A camera drone stacks several of its plates 45 mm apart, face to face, and we want one spacer for all of them. Twenty go into each aircraft, 400 a year.

The plates are 2 or 3 mm thick with 4.5 mm holes for M4 screws, which enter from both ends. One spacer holds a satellite receiver on an M4 stud instead of a second plate. Eight of the spacers, on a 76 mm radius, carry the stabilised camera. With the heaviest camera and 1 g sideways they share 38 N·m and 13 kg. On those eight a bought rubber tube of 7.6 mm bore must stay put by its own grip.

It is used outdoors, under constant rotor vibration.

At 400 a year this should be a plain bar job: 8 mm round 6061-T6, turned to 45 mm and tapped M4 at both ends. The rubber tube sets the diameter, since 8 mm stretches its 7.6 mm bore enough to hold.

The most loaded post sees 2 × 38 / (8 × 0.076) = 125 N from the moment and 16 N from the weight. That is little for an M4 thread.

Each thread is 8 mm deep and its drilling goes about 2 mm further, so the tap does not bottom. That leaves some 25 mm of solid bar in the middle. Both ends have a 0.3 mm chamfer, which takes off the burr so the faces sit flat on the plates. It is anodised black.

CAD program (FreeCAD, mm):

```python
"""Long post."""

import FreeCAD as App
import Part
from FreeCAD import Vector

PITCH = {2.5: 0.45, 3: 0.5, 4: 0.7, 5: 0.8, 6: 1, 8: 1, 12: 1, 17: 1}
TAP_DRILL = {2.5: 2.05, 3: 2.5, 4: 3.3, 5: 4.2, 6: 5, 8: 7, 12: 11}
POST_D = 8
LONG_POST = 45
POST_THREAD = 8
UP = Vector(0, 0, 1)
DOWN = Vector(0, 0, -1)


def drill(shape, points, way, d, depth):
    for p in points:
        shape = shape.cut(Part.makeCylinder(d / 2, depth, p, way))
    return shape


def tap(shape, points, way, m, depth):
    """A blind thread, drilled three pitches deeper."""
    shape = drill(shape, points, way, m, depth)
    return drill(shape, points, way, TAP_DRILL[m], depth + 3 * PITCH[m])


length = LONG_POST

part = Part.makeCylinder(POST_D / 2, length)
part = part.makeChamfer(0.3, [e for e in part.Edges if isinstance(e.Curve, Part.Circle)])
part = tap(part, [Vector(0, 0, 0)], UP, 4, POST_THREAD)
part = tap(part, [Vector(0, 0, length)], DOWN, 4, POST_THREAD)

result = part
Part.show(result)
```
